Design the lever that carries one claw of a drain grabber and closes it when a piston rod pulls. The datum is the rod pin with the claw open; x runs outward, y forward.

- Rod pin: 4 mm, in a fork slot 5.8 mm wide whose floor is 4.8 mm behind the pin. It moves straight back by 22 mm, and 0.8 mm more at the limit.
- Fixed guide pin: 5 mm, at (22.5, 0), crossing a slot 6.2 mm wide, which has a floor 5 mm behind the rod pin out to x = 32 mm. Further in the slot is open behind, up to a round end of 3.1 mm radius centred at x = 23 mm, so across the lever's width the floor begins at 24.3 mm. The lever tips over the pin and slides along it.
- Claw: held by two M3 screws, at (33, 13.5) and 10 mm further out along a line that falls by 9°. The claw's fork is 3.3 mm wide. Its floor lies 3.5 mm ahead of that line, and its mouth has a 0.6 mm lead-in.
- Loads: rod pull 1.24 kN; 461 N outward at the claw's tip, (57, 60.5). A bar lying across the claws can push them sideways.
- Sand, sewage; 600 a year.

Both pins rub on this part in sand, and the claw bends it, so it is 420 stainless. It is laser cut from 6 mm sheet, milled at the claw seat, hardened, and ground on both faces to 5.6 mm and in the pin eye.

The thickness of 5.6 mm leaves 0.1 mm a side in the fork. The slot is 5.2 mm wide for the 5 mm pin. The pin distance grows from 22.5 to hypot(22.5, 22.8) = 32.0 mm, so the slot's end centres lie at 22.2 and 32.3 mm.

While closing, the pin presses on the slot's front wall, which is at least 5.4 mm deep. The strip behind the slot is 1.9 mm, as the back edge runs straight out from the pin eye. Bending is 461 N × 57 mm = 26 N m, which gives about 290 MPa in that strip; hence the hardening.

The claw end is thinned to a 3.2 mm tang, 7 mm tall, whose end supports the fork's floor. A 1 mm radius at its root helps against sideways bending, and the fork's lead-in clears it.

The part in FreeCAD (millimetres):

```python
"""Lever."""

import FreeCAD as App
import Part
from FreeCAD import Vector
from math import hypot, radians, sin, tan

ROD_PIN_R = 8
GUIDE_PIN_R = 30.5
STROKE, OVERTRAVEL = 22, 0.8  # the tips meet first; the piston can go on a little, to take up the play
PIN_SPAN = GUIDE_PIN_R - ROD_PIN_R
LEVER_T, TANG_T, TANG_HALF = 5.6, 3.2, 3.5
TANG_ROOT_R = 1  # a bar that lies across the claws bends two tangs sideways; the fork covers this radius
EYE_R, EYE_HOLE, EYE_LEAD = 4.5, 4.06, 0.3
CAM_W, CAM_FROM, CAM_TO = 5.2, PIN_SPAN - 0.3, hypot(PIN_SPAN, STROKE + OVERTRAVEL) + 0.3
LEVER_FRONT = [(29, 8), (11.5, 10.5), (5, EYE_R)]
SEAT_AT, SEAT_ANGLE = (33, 13.5), -9  # the inner claw screw, and the line to the outer one
CLAW_SCREW_PITCH = 10
CLAW_SCREW_HOLE = 3.2
BACK_FOOT, BACK_ANGLE = 38, 60.5  # the straight back that lever and claw share

SEAT = App.Placement(Vector(*SEAT_AT, 0), App.Rotation(Vector(0, 0, 1), SEAT_ANGLE))


def seat(x, y):
    """A point of lever or claw, measured along and across the line of the claw screws."""
    return SEAT.multVec(Vector(x, y, 0))


def back(y):
    """The point of the straight back at y."""
    return Vector(BACK_FOOT + (y + EYE_R) / tan(radians(BACK_ANGLE)), y, 0)


def back_at_seat(across):
    """The point of the straight back that lies this far ahead of the claw screws."""
    at, slope = seat(0, across), tan(radians(SEAT_ANGLE))
    run = (back(at.y).x - at.x) / (1 - slope / tan(radians(BACK_ANGLE)))
    return at + Vector(run, run * slope, 0)


CLAW_SCREWS = [seat(0, 0), seat(CLAW_SCREW_PITCH, 0)]


def lever_outline():
    heel, tang_outer, tang_inner = back(-EYE_R), back_at_seat(TANG_HALF), seat(-3.1, TANG_HALF)
    corners = [(heel, 3), (tang_outer, 0.8), (tang_inner, 3.1)]
    corners += [(Vector(*at, 0), 1.5) for at in LEVER_FRONT]
    start, end = Vector(0, -EYE_R, 0), Vector(0, EYE_R, 0)
    points = [start] + [at for at, radius in corners] + [end]
    edges = []
    last = start
    for before, (at, radius), after in zip(points, corners, points[2:]):
        to_before, to_after = (before - at).normalize(), (after - at).normalize()
        inward = (to_before + to_after).normalize()
        half = to_before.getAngle(to_after) / 2
        setback = radius / tan(half)
        arc_start, arc_end = at + to_before * setback, at + to_after * setback
        arc_middle = at + inward * (radius / sin(half) - radius)
        edges.append(Part.LineSegment(last, arc_start).toShape())
        edges.append(Part.Arc(arc_start, arc_middle, arc_end).toShape())
        last = arc_end
    edges.append(Part.LineSegment(last, end).toShape())
    edges.append(Part.Arc(end, Vector(-EYE_R, 0, 0), start).toShape())
    return Part.Face(Part.Wire(edges))


def cam_slot():
    r = CAM_W / 2
    a, b = Vector(CAM_FROM, -r, 0), Vector(CAM_TO, -r, 0)
    c, d = Vector(CAM_TO, r, 0), Vector(CAM_FROM, r, 0)
    outline = Part.Wire([
        Part.LineSegment(a, b).toShape(),
        Part.Arc(b, Vector(CAM_TO + r, 0, 0), c).toShape(),
        Part.LineSegment(c, d).toShape(),
        Part.Arc(d, Vector(CAM_FROM - r, 0, 0), a).toShape(),
    ])
    slot = Part.Face(outline).extrude(Vector(0, 0, 2 * LEVER_T))
    return slot.translated(Vector(0, 0, -LEVER_T))


lever = lever_outline().extrude(Vector(0, 0, LEVER_T)).translated(Vector(0, 0, -LEVER_T / 2))

cuts = []
for side in (1, -1):
    z = side * (TANG_T + LEVER_T) / 2 - LEVER_T / 2
    relief = Part.makeBox(40, 10, LEVER_T, Vector(-20, -TANG_HALF, z))
    relief = relief.makeFillet(TANG_ROOT_R, [e for e in relief.Edges if e.BoundBox.XLength > 39])
    cuts.append(relief.transformed(SEAT.toMatrix()))

cuts.append(cam_slot())

cuts.append(Part.makeCylinder(EYE_HOLE / 2, 2 * LEVER_T, Vector(0, 0, -LEVER_T)))
cuts.append(Part.makeCone(EYE_HOLE / 2, EYE_HOLE / 2 + EYE_LEAD, EYE_LEAD, Vector(0, 0, LEVER_T / 2 - EYE_LEAD)))

for at in CLAW_SCREWS:
    cuts.append(Part.makeCylinder(CLAW_SCREW_HOLE / 2, 2 * LEVER_T, at - Vector(0, 0, LEVER_T)))

for tool in cuts:
    lever = lever.cut(tool)

result = lever.removeSplitter()
Part.show(result)
```
